When a lineman slams a fuse carrier shut, a 12 mm brass knob snaps between two sprung jaws, and something solid must end its travel just past the seat. The stop stands between the jaws in the corner of a steel back plate, whose upright face and foot are the datums. The seated knob's centre is 25 mm from the face and 62 mm above the foot; the knob is 16 mm long and points at the face. The jaws extend from 4 to 28 mm from the face. With the knob in place they come within 3.4 mm of the middle plane, 54 mm above the foot; when empty they must not close up. Two M6 hexagon heads, 10 mm across flats, sit on the foot 16 mm from the face and 8 mm either side of the middle, out of a spanner's reach; their bolts pass through 6.6 mm holes. The bend between face and foot has a 2.5 mm inside radius. 2,000 are made yearly, for outdoor use.

One flat plate on the middle plane can do three jobs here. It is 5 mm S355, laser cut, welded to the back plate and galvanised with it.

Its top is 55.4 mm above the foot, 0.5 mm below the seated knob. The jaws therefore hold the knob freely, and the slam goes into steel and not into thin copper.

The top reaches 28 mm from the face, as far as the jaws do, and passes 11 mm under the knob. Its sides are 2.5 mm from the middle plane, so the empty jaws close by only 0.9 mm each before they rest on it. They stay open for the knob's return.

The foot stands between the two bolt heads. With the bolts 8 mm from the middle, its sides are 5.5 mm from their axes, while a 10 mm head measures 5.8 mm to its corners, or 5.5 mm at the least that the standard allows. This does not surely keep the heads from spinning as the nuts are tightened: in its 6.6 mm hole a bolt can move 0.3 mm away, which puts its axis 5.8 mm from the stop. The designers of the back plate, the jaws and their springs, the terminal and the latch support are therefore asked to bring these holes in to 7.5 mm from the middle, and the stop is drawn to suit. The axes are then 5 mm from the sides, and 5.3 mm at most, so the heads still go in but cannot turn. The nuts' 14 mm washers still clear each other by 1 mm.

A 6 mm stop would hold the heads at 8 mm too, but it would leave only 0.4 mm between its sides and the jaws that grip the knob. Zinc, a slightly thick plate and wear could use that up, and the jaws would then press on the stop and not on the knob.

The corner at the bend has a 5 mm radius and clears the back plate's 2.5 mm.

The model, in CadQuery:

```python
"""Closing stop, seen from the side: the back plate's face is at x = 1, the top of its foot at y = 6.1, the middle plane at z = 2.5."""

import cadquery as cq

STRIP_T = 2
LEAF_T = 0.8
KNOB_D = 12
KNOB_Z = -12
LATCH_AT = (617, -80)
STOP_T, STOP_L, STOP_FOOT, STOP_GAP = 5, 27, 20, 0.5  # closing stop; keeps the heads of bolts 7.5 mm from the middle plane from turning
PLATE_X = 1
PLATE_T = 2.5
PLATE_Z = 2 * LEAF_T + STRIP_T


def outline(*corners):
    """Polygon of corners (x, y) or (x, y, radius)."""
    shape = cq.Sketch().polygon([c[:2] for c in corners] + [corners[0][:2]])
    for x, y, radius in (c for c in corners if len(c) == 3):
        nearest = cq.selectors.NearestToPointSelector((x, y, 0))
        shape = shape.reset().vertices(nearest).fillet(radius)
    return shape.reset()


foot, top = PLATE_Z + PLATE_T, KNOB_Z - LATCH_AT[1] - KNOB_D / 2 - STOP_GAP
stop = (
    cq.Workplane("XY")
    .placeSketch(
        outline(
            (-STOP_FOOT, foot),
            (PLATE_X, foot, 2 * PLATE_T),
            (PLATE_X, top),
            (-STOP_L, top, 2),
            (-STOP_L, top - 8, 5),
            (-STOP_FOOT, top - 20, 5),
        )
    )
    .extrude(STOP_T)
)

result = stop
```
